We need an upright for the body frame of a small mobile robot, 1,200 a year. It stands between a lower and an upper beam whose facing sides are 122 mm apart. Both beams are 20 mm wide, with a 6.2 mm slot along the facing side. One M5 screw comes through each beam on the post's axis and reaches up to 12 mm into the post. The lower screw also holds a wheel unit and can be pulled with about 420 N. With only one screw an end, the post must still not twist.

A sheet-metal corner cover lies against one side of the post. It has M4 nuts 30 mm from each end of the post, on its centre line. Their screws are driven from the opposite side, where no head may stand out. Dry indoor use.

Everything here lies on one axis or one centre line, so stock 20 x 20 slotted profile in 6063-T6 does the job with a saw cut, two taps and two cross holes. It matches the beams' width.

The profile's 4.2 mm core takes an M5 thread directly. I tap 15 mm at each end, which leaves 3 mm beyond the longest screw. The open side slots take bought clip-in keys whose noses stand in the beams' slots, so one screw an end is enough.

For the corner cover, 4.5 mm holes pass right through, 30 mm from each end. An M4 cap head is 7 mm across and will not enter the 6.2 mm slot. I therefore counterbore 8 mm wide and 6.2 mm deep, down to the slot's floor. The head then bears on the core instead of the thin slot lips, and lies below the surface.

The model, in FreeCAD:

```python
"""Post."""

import FreeCAD as App
import Part
from FreeCAD import Vector

PROFILE, PROFILE_R, CORE_D = 20, 1, 4.2
SLOT_W, SLOT_LIP, SLOT_INSIDE, SLOT_SIDE, SLOT_DEEP = 6.2, 1.6, 11, 1.8, 6.1
SLOT_VEE = 0.3  # centre line on a slot's floor
SLOT_SINK = 6.2  # a screw head sunk to the profile's core
END_THREAD = 15
POST_L = 122
POST_HOLE = 30  # from each end, for the corner cover
CLEAR = {2.5: 2.7, 3: 3.4, 4: 4.5, 5: 5.5}
COUNTERBORE = {3: (6, 3.5), 4: (8, 4.5), 5: (9, 5.5)}
X, Z = Vector(1, 0, 0), Vector(0, 0, 1)


def bore(point, way, d, depth):
    """A flat-bottomed hole, down from a point on a face that looks that way."""
    return Part.makeCylinder(d / 2, depth, point, way * -1)


def profile_section():
    half, under = PROFILE / 2, PROFILE / 2 - SLOT_LIP
    floor = (SLOT_INSIDE / 2 - (SLOT_DEEP - SLOT_LIP - SLOT_SIDE), half - SLOT_DEEP)
    flank = [(SLOT_W / 2, half), (SLOT_W / 2, under), (SLOT_INSIDE / 2, under), (SLOT_INSIDE / 2, under - SLOT_SIDE), floor, (2 * SLOT_VEE, floor[1])]
    points = flank[::-1] + [(-x, y) for x, y in flank] + [(0, floor[1] - SLOT_VEE)]
    slot = Part.Face(Part.makePolygon([Vector(x, y, 0) for x, y in points + points[:1]]))

    inner = half - PROFILE_R
    side = Part.makeLine(Vector(half, -inner, 0), Vector(half, inner, 0))
    corner = Part.makeCircle(PROFILE_R, Vector(inner, inner, 0), Z, 0, 90)
    outline = [edge.rotated(Vector(), Z, 90 * i) for i in range(4) for edge in (side, corner)]

    core = Part.Face(Part.Wire(Part.makeCircle(CORE_D / 2)))
    slots = [slot.rotated(Vector(), Z, 90 * i) for i in range(4)]
    return Part.Face(Part.Wire(outline)).cut(slots + [core]).Faces[0]


def tapped_profile(length):
    """Along z about its middle, with M5 in both ends of its core."""
    bar = profile_section().translated(Z * (-length / 2)).extrude(Z * length)
    return bar.cut([bore(Z * (end * length / 2), Z * end, 5, END_THREAD) for end in (-1, 1)])


holes = []
for end in (-1, 1):
    point = Vector(PROFILE / 2, 0, end * (POST_L / 2 - POST_HOLE))
    holes.append(bore(point, X, CLEAR[4], PROFILE))
    holes.append(bore(point, X, COUNTERBORE[4][0], SLOT_SINK))

post = tapped_profile(POST_L).cut(holes).removeSplitter()

result = post
Part.show(result)
```
